The two middle feet of a six-legged walking robot must stop it tipping sideways. Each foot gets two soles, back to back, one for each side; this is one of those soles.

Sizes are from the foot screw's axis, and from the back of the sole piece.
- An M2 foot screw clamps it flat against the leg.
- On the side to which the sole points, the screw's nut lies against one of the two pieces, and a 1 mm leg bar against the other. The bar reaches 2.8 mm below the screw.
- The sole must give footing to at least 4 mm from the back.
- The next leg passes 14 mm from the back. If the two are pushed together, they must slide off each other and not hook.
- The robot weighs 55 g, and one sole may carry all of it at its tip.
- 400 a year, for smooth indoor floors.

An upright with a sole folded out at its foot is the simplest shape. It is cut from 1 mm PVC sheet, folded warm and then drilled 2.1 mm for the screw.

The fold has an inside radius of 1 mm and starts just where the leg bar ends. That puts the floor side of the sole 2.8 + 1 + 1 = 4.8 mm below the screw.

The sole reaches 5 mm from the back, of which 3 mm lies flat beyond the bend. It passes the next leg by 9 mm. Both corners of the toe are slanted by 2 mm, so a leg that is pushed against it glances off.

At 7 mm wide, the full 0.54 N at the tip, 4.5 mm from the middle of the upright's thickness, gives 6 × 0.54 × 4.5 / 7 = 2.1 MPa. Rigid PVC yields at about 40 MPa or more. The upright ends 3 mm above the screw with rounded corners.

The model, in build123d:

```python
"""Middle pad."""

from build123d import *

SHEET = 1  # white rigid PVC
FOLD_R = 1  # inside radius of a warm fold
SCREW_HOLE = 2.1
STRIP_END = 2.8
PAD_W = 7
PAD_R = 1.5
MIDDLE_SOLE = 5  # a middle foot has two short pads back to back, and passes the outer legs by 9
TOE_SLANT = 2  # lets a toe glance off a leg that is pushed against it
PAD_DROP = STRIP_END + FOLD_R + SHEET  # from the foot screw to the floor side of the sole
PAD_RISE = 3


def nearest(shapes, *points):
    return [shapes.sort_by_distance(point)[0] for point in points]


def pad_section(sole):
    """The upright lies on z = 0 round the screw; the sole is folded up at +x."""
    inner = PAD_DROP - SHEET
    with BuildSketch(Plane.XZ) as section:
        Polygon((-PAD_RISE, 0), (PAD_DROP, 0), (PAD_DROP, sole), (inner, sole), (inner, SHEET), (-PAD_RISE, SHEET), align=None)
        fillet(nearest(section.vertices(), (PAD_DROP, 0, 0)), FOLD_R + SHEET)
        fillet(nearest(section.vertices(), (inner, SHEET, 0)), FOLD_R)
    return section.sketch


with BuildPart() as pad:
    extrude(pad_section(MIDDLE_SOLE), amount=PAD_W / 2, both=True)
    chamfer(pad.edges().filter_by(Axis.X).group_by(Axis.Z)[-1], TOE_SLANT)
    fillet(pad.edges().filter_by(Axis.Z).group_by(Axis.X)[0], PAD_R)
    with Locations((0, 0, SHEET)):
        Hole(SCREW_HOLE / 2)

result = pad.part
```
